A tilling machine lifts its tiller with a pulling hydraulic cylinder. Two lugs, one each side of the cylinder's eye, anchor it to a cross tube. Design the lug.

Datum: the pin's centre, with the cylinder pulling rearward.
- The cross tube's rear face is 43 mm ahead of the pin. The tube is 40 mm high, centred on the pin's height, with 6 mm corner radii.
- The pin is 25 mm in diameter. The eye has a radius of 25 mm and is 30 mm wide, and the lugs' inner faces stand 32 mm apart.
- The pin's head and washer, both 32 mm across, bear on the outer faces.
- Each lug takes 6.3 kN, from 9 degrees below to 11 degrees above horizontal.
- Outdoors, in mud and rain.
- 400 a year.

The lug is a flat tension link, so I cut it from 8 mm S235 plate by laser, hole included, and weld it to the tube.

The foot is 28 mm high because that is the flat left between the tube's corner radii: 40 − 2 × 6. At the steepest pull the foot carries about 28 MPa of tension. Bending adds 1.20 kN × 43 mm / 1,045 mm³ = 49 MPa, so the sum is near 77 MPa.

From the foot the plate widens to 50 mm round the pin. The hole is 25.3 mm, which leaves 24.7 × 8 = 198 mm² beside it, or 32 MPa. The rear corners are rounded to 22 mm, so the end follows the eye and leaves no sharp corner.

CAD program (CadQuery, mm):

```python
"""Cylinder lug, drawn lying flat: from the pin's centre x runs rearward and y up; z is the thickness."""

import cadquery as cq

PLATE = 8  # thickness of the lug
TUBE = 40
CROSS_YS = (170, 500, 790)  # this and the places below are the machine's: y rearward, z up
ARCH_Z = 580
RAM_PIN = 25
RAM_FOOT = (853, ARCH_Z)

foot = CROSS_YS[2] + TUBE / 2 - RAM_FOOT[0]
lug = (
    cq.Workplane("XY")
    .polyline([(foot, -14), (-15, -25), (25, -25), (25, 25), (-15, 25), (foot, 14)])
    .close()
    .extrude(PLATE)
    .edges("|Z and >X")
    .fillet(22)
    .faces(">Z")
    .workplane(origin=(0, 0, 0))
    .hole(RAM_PIN + 0.3)
)

result = lug
```
